- Mouth of a precursor vessel that hangs in a water jacket. Its contents ignite in air.
- Datum: vessel axis; z = 0 is the top of the jacket's head, on which this part rests.
- Head: 65.5 mm bore. Its O-ring seals at z = −13 to −9 on a 65 mm neck; free, the ring's hole is 63.7 mm.
- Two M4 set screws in the head, at z = −5, reach in to a 61 mm diameter. They hold the vessel against 1.0 kN of lift from the 3 bar bath.
- Below: can of 60.3 × 1.6 mm 316L tube, welded on at z = −30.
- Above: 2.5 inch hygienic clamp joint, rim 77.4 mm, flanks 20°, gasket face at z = 16.5. The clamp reaches 7.25 mm below that face.
- The vessel is lowered in from above.
- 50 a year.

A bought clamp ferrule would give the upper joint but not the sealing neck or the hold-down, so I turn all three in one piece from hollow 316L bar. The can is the same steel and welds to it.

- **Neck:** 65 mm across and 16 mm long, a turned surface for the jacket's O-ring. Below it the part narrows to the can's 60.3 mm, so can and weld pass the ring with 1.7 mm to spare.
- **Lead-in:** a 15° cone spreads the ring onto the neck; a square step could cut it.
- **Keeper groove:** 4.15 mm wide, for the tips of the M4 screws. Its root is 61 mm, so the bore behind it stays at 57.1 mm and leaves 1.95 mm of wall. The wider 61.8 mm mouth, carried down this far, would break into the groove.
- **Mouth:** it opens by a cone, not a ledge, so liquid runs back into the can.
- **Height:** 16.5 mm keeps the clamp 9 mm above the jacket.

The bore is electropolished.

The model, in CadQuery:

```python
"""Ferrule. 2.5 in hygienic clamp ferrule. The can and its welds pass the bath's O-ring with 1.7 to spare; a cone leads the ring onto the turned neck"""

from math import radians, tan
import cadquery as cq

VESSEL_NECK = 65
VESSEL_D = 60.3
VESSEL_WALL = 1.6
HEAD = (84, 90, 19)
FERRULE_D = 77.4
FERRULE_H = 16.5


def turn(profile):
    """Revolves (radius, z) points about z."""
    return cq.Workplane("XZ").polyline(profile).close().revolve(360, (0, 0, 0), (0, 1, 0))


def groove(inner, outer, z0, z1):
    return turn([(inner / 2, z0), (outer / 2, z0), (outer / 2, z1), (inner / 2, z1)])


HEAD_SCREW_Z = 14
FERRULE_NECK, FERRULE_LAND, LEAD_IN, FERRULE_THROAT, KEEPER_GROOVE = 30, 16, 15, VESSEL_D - 2 * VESSEL_WALL, (61, 4.15)  # lead-in: degrees; groove: root diameter, width
KEEPER_Z = [HEAD_SCREW_Z - HEAD[2] + side * KEEPER_GROOVE[1] / 2 for side in (-1, 1)]
FERRULE_RIM, FERRULE_HUB, BEAD_GROOVE, BEAD_H = 2.85, 33.5, (68, 73), 1
FERRULE_BACK = FERRULE_RIM + (FERRULE_D / 2 - FERRULE_HUB) * tan(radians(20))

r, neck, can, throat, h = FERRULE_D / 2, VESSEL_NECK / 2, VESSEL_D / 2, FERRULE_THROAT / 2, FERRULE_H
bore, cone = neck - VESSEL_WALL, FERRULE_LAND + (neck - can) / tan(radians(LEAD_IN))

result = (
    turn([(throat, -FERRULE_NECK), (can, -FERRULE_NECK), (can, -cone), (neck, -FERRULE_LAND), (neck, 0), (FERRULE_HUB, 0), (FERRULE_HUB, h - FERRULE_BACK), (r, h - FERRULE_RIM), (r, h),
          (bore, h), (bore, 4), (throat, 0)])
    .cut(groove(KEEPER_GROOVE[0], VESSEL_NECK, *KEEPER_Z))
    .cut(groove(*BEAD_GROOVE, h - BEAD_H, h))
)
```
